Rear eye of a balancing cylinder on a robot; it swings a little about a fixed pin.

- Holds a sealed spherical roller bearing, 80 outside and 28 wide, greased through a groove round its outer ring. The bearing's middle is the datum.
- Welded to the cylinder's round end plate, whose face is 68 mm across and lies square to the pull at 50 mm from the bearing's centre. A 3 mm vent opens in that face, 26 mm from its middle along the pin, and the weld must leave it open.
- Pull: 24 to 37 kN toward the cylinder, never reversed.
- Room: 65 mm radius round the pin, and 21 mm each way along it; on the outer side the pin's cover, 90 across, begins there.
- A grease gun must reach it from obliquely above, 45° from the pull.
- Dust, indoors; 60 a year.

Since it will be welded, I choose S355 and turn it as a ring: 116 across, 40 wide, bored and parted off in one chucking.

- The bearing is pressed in from one side, 0.02 mm tight, against a shoulder 3 mm high and 6 mm thick. The seat is 34 deep, which centres the 28 mm bearing in the width.
- Welding heat would pull the seat out of round, so it is finished with the boring head afterwards.
- The ring is 18 mm thick beside the seat: 37,000 / (2 × 18 × 40) = 26 MPa.
- A flat is milled at 50 mm for the end plate. Only 10 mm remain behind the seat there, but the end plate backs it.
- A 6 mm fillet weld runs round the flat. The vent's edge is only 24.5 - 20 = 4.5 mm from the eye's side, so the weld leaves out 15 mm there. Even without the flat's ends, the two sides keep 50 + 35 = 85 mm of weld: 37,000 / (85 × 0.7 × 6) = 104 MPa.
- An M6 thread at 45° takes a grease nipple. Its drilling runs on into the seat, over the bearing's groove.

CAD program (FreeCAD, mm):

```python
"""Cylinder eye, lying down: from the bearing's middle, z runs along the pin, x toward the cylinder, and y is up on the robot."""

import math
import FreeCAD as App
import Part
from FreeCAD import Vector

PITCH = {6: 1}
LEAD_IN = 1
PIN_D = 40
EYE_BEARING = (PIN_D, 80, 28)
EYE_TIGHT = 0.02  # of the outer rings in their M7 seats
EYE_W = 40
REAR_EYE_R = 58
REAR_EYE_FLAT = 50
NIPPLE_BEARING = 45  # on top of the rear eye


def grease_way(radius, bearing, d=6, depth=8):
    """From a nipple to the groove round an eye bearing's outer ring."""
    drilled = radius - EYE_BEARING[1] / 2 + 1
    angle = math.radians(bearing)
    outward = Vector(math.cos(angle), math.sin(angle), 0)
    mouth = outward * (radius + 1)
    thread = Part.makeCylinder(d / 2, depth + 1, mouth, -outward)
    core = Part.makeCylinder((d - PITCH[d]) / 2, drilled + 1, mouth, -outward)
    return thread, core


def make_cylinder_eye():
    eye = Part.makeCylinder(REAR_EYE_R, EYE_W, Vector(0, 0, -EYE_W / 2))
    eye = eye.makeChamfer(2, [e for e in eye.Edges if isinstance(e.Curve, Part.Circle)])

    # the bearing's seat, with its shoulder and lead-in
    seat_r = (EYE_BEARING[1] - EYE_TIGHT) / 2
    eye = eye.cut(Part.makeCylinder(EYE_BEARING[1] / 2 - 3, EYE_W + 2, Vector(0, 0, -EYE_W / 2 - 1)))
    eye = eye.cut(Part.makeCylinder(seat_r, (EYE_W + EYE_BEARING[2]) / 2 + 1, Vector(0, 0, -EYE_BEARING[2] / 2)))
    eye = eye.cut(Part.makeCone(seat_r, seat_r + LEAD_IN, LEAD_IN, Vector(0, 0, EYE_W / 2 - LEAD_IN)))

    # the flat toward the cylinder
    eye = eye.cut(Part.makeBox(REAR_EYE_R + 1 - REAR_EYE_FLAT, 2 * REAR_EYE_R, EYE_W + 2,
                               Vector(REAR_EYE_FLAT, -REAR_EYE_R, -EYE_W / 2 - 1)))

    for tool in grease_way(REAR_EYE_R, NIPPLE_BEARING):
        eye = eye.cut(tool)
    return eye


result = make_cylinder_eye()
Part.show(result)
```
